A thin steel gear cup is bolted to its shaft, and this part spreads the screws' load over the cup's boss from inside. The boss's inner face is the datum.

The boss is 52 mm across. Outside that diameter the cup is a 0.5 mm diaphragm that flexes at every turn of the motor, 3,000 rpm. A 19.98 mm spigot stands 3.8 mm above the datum. Eight M8 socket screws pass through on a 36 mm circle from 22.5°, with about 24 kN in each. Their heads are 13 mm across and 8 mm high, with a fillet beneath of up to 9.2 mm diameter. A 4 mm dowel, 22 mm above the axis, stands 4.8 mm high.

A hub spins 15.8 mm from the datum, and the screw heads must stay clear of it. The joint carries 228 N m in grease. 400 a year, please.

The part must press evenly and leave the diaphragm free to move. It is a plain disc of C45, turned, drilled and ground flat on the clamping face.

It is 52 mm across, the same as the boss. The edge next to the diaphragm has a 1 mm radius, because a sharp corner would mark the thin steel flexing over it.

At 5 mm thick it covers the dowel's 4.8 mm. The screw heads then end 13 mm from the datum, 2.8 mm short of the hub.

Neighbouring heads stand only 0.8 mm apart, so one plate replaces eight washers. The 8.4 mm holes are countersunk to 9.2 mm, so each head rests on its flat and not on its fillet. A 20 mm bore centres the plate on the spigot, and the dowel's hole is 4.3 mm so that the two do not fight.

The part in build123d (millimetres):

```python
"""Clamp plate."""

import math
from build123d import *

DOWEL_PLAY = 0.3  # a pilot centres each gear member; its one dowel only clocks it
EDGE = 0.4
MOUTH = 0.3  # of holes and small pieces
BOSS_D = 52
BOSS_BORE = 20
BOSS_PCD = 36
BOSS_SCREWS = 8
BOSS_SCREW_START, BOSS_HOLE_D = 180 / BOSS_SCREWS, 8.4
BOSS_DOWEL_XY = (0, 22)
BOSS_DOWEL_D = 4
PLATE_D, PLATE_T, PLATE_R = BOSS_D, 5, 1
PLATE_SINK_D = 9.2  # clears the fillet under an M8 head, da of ISO 4762
UP = (Align.CENTER, Align.CENTER, Align.MIN)
DOWN = (Align.CENTER, Align.CENTER, Align.MAX)


def rims(piece, *places):
    """The round edges about the axis at the places given as (diameter, z)."""
    rounds = [e for e in piece.edges().filter_by(GeomType.CIRCLE) if math.hypot(e.arc_center.X, e.arc_center.Y) < 1e-6]
    return [e for e in rounds for d, z in places if abs(2 * e.radius - d) < 1e-4 and abs(e.arc_center.Z - z) < 1e-4]


def chamfered_hole(d, depth):
    """A hole with a lead-in, down from the current locations."""
    Cylinder(d / 2, depth, align=DOWN, mode=Mode.SUBTRACT)
    Cone(d / 2, d / 2 + MOUTH, MOUTH, align=DOWN, mode=Mode.SUBTRACT)


def front_face(z, at=(0, 0)):
    """Holes from this plane run up, along +Z."""
    return Plane((*at, z), x_dir=(1, 0, 0), z_dir=(0, 0, -1))


def boss_holes():
    """The screw and dowel holes that the cup's boss and the clamp plate share."""
    with PolarLocations(BOSS_PCD / 2, BOSS_SCREWS, BOSS_SCREW_START):
        Hole(BOSS_HOLE_D / 2)
    with Locations(front_face(0, BOSS_DOWEL_XY)):
        chamfered_hole(BOSS_DOWEL_D + DOWEL_PLAY, PLATE_T)


with BuildPart() as plate:
    Cylinder(PLATE_D / 2, PLATE_T, align=UP)
    Hole(BOSS_BORE / 2)
    fillet(rims(plate, (PLATE_D, 0)), PLATE_R)  # the diaphragm flexes over this edge
    chamfer(rims(plate, (PLATE_D, PLATE_T), (BOSS_BORE, 0)), EDGE)
    boss_holes()
    with Locations((0, 0, PLATE_T)), PolarLocations(BOSS_PCD / 2, BOSS_SCREWS, BOSS_SCREW_START):
        CounterSinkHole(BOSS_HOLE_D / 2, PLATE_SINK_D / 2, counter_sink_angle=90)

result = plate.part
```
